Lid for the belt-drive housing of a linear axis. It keeps dirt and fingers out and comes off for inspection.

Lengths run from the housing's front face, widths from its centre line:
- The housing's top is 53 mm wide and 81 mm long. A pocket 32 mm wide opens it from 11 mm to the rear end.
- An end plate 8 mm thick follows behind, its top 0.5 mm lower; the joint should be covered.
- M3 threads, 7 mm deep: ±19 mm, at 15.5 and 76.5 mm.
- Users' tooling may pass 2.5 mm above the housing's top, so nothing may reach that height.
- A sheet cover stands 0.5 mm outside the right side and rises 1 mm above the top.
- A motor case stands 6.5 mm in front.
- No load but a hand's pressure. Dry air.
- 1,000 a year.

The height limit decides most of this piece. A 2 mm plate leaves 0.5 mm under passing tooling, and only if no screw head stands on it. So the four 3.4 mm holes are countersunk to 6 mm at 90°. The sink is 1.3 mm deep and leaves 0.7 mm of plate below it.

I laser-cut the plate from 5052 sheet, countersink it in a jig and anodise it. Its width equals the housing's 53 mm, which keeps the 0.5 mm gap to the sheet cover. It is 90.5 mm long: it hangs 1.5 mm over the front face and ends flush with the rear of the end plate, so the joint lies covered. The end plate is 0.5 mm lower and can't lift the lid off its seat. But the pocket is open at the rear, so this step leaves a slit 0.5 mm high and 32 mm wide under the lid, and a bare lid would let fine dirt through it. A strip of soft self-adhesive foam, 1 mm thick, 6 mm wide and 50 mm long, closes it. I stick it on the end plate's top, centred and hard against the step, so that no dirt gets in round its ends; the lid's screws squeeze it to 0.5 mm. It stays there when the lid comes off. Corners have a 1.5 mm radius.

The model, in build123d:

```python
"""Housing lid.

The solid's y runs from the lid's own front edge, 1.5 mm ahead of the housing's front face, and its z from the underside.
FRAME_Y, LID_Y and LID_SCREWS_Y count from the motor end of the axis: the housing's front face is at 85, the end plate's rear at FRAME_Y.
The foam strip between lid and end plate isn't modelled.
"""

from build123d import *

CLEAR = {3: 3.4, 4: 4.5, 5: 5.5}
FRAME_Y = 174
HOUSING_W = 53
LID_Y, LID_T, LID_R, LID_SINK_D = 83.5, 2, 1.5, 6
LID_SCREW_X = 19
LID_SCREWS_Y = (100.5, 161.5)
SIDES = (-1, 1)
LID_SCREWS = [(s * LID_SCREW_X, y) for y in LID_SCREWS_Y for s in SIDES]


def lid_outline():
    with BuildSketch() as outline:
        RectangleRounded(HOUSING_W, FRAME_Y - LID_Y, LID_R, align=(Align.CENTER, Align.MIN))
        with Locations(*[(x, y - LID_Y) for x, y in LID_SCREWS]):
            Circle(CLEAR[3] / 2, mode=Mode.SUBTRACT)
    return outline.sketch


with BuildPart() as lid:
    extrude(lid_outline(), amount=LID_T)
    with Locations(*[(x, y - LID_Y, LID_T) for x, y in LID_SCREWS]):
        CounterSinkHole(CLEAR[3] / 2, LID_SINK_D / 2, counter_sink_angle=90)

result = lid.part
```
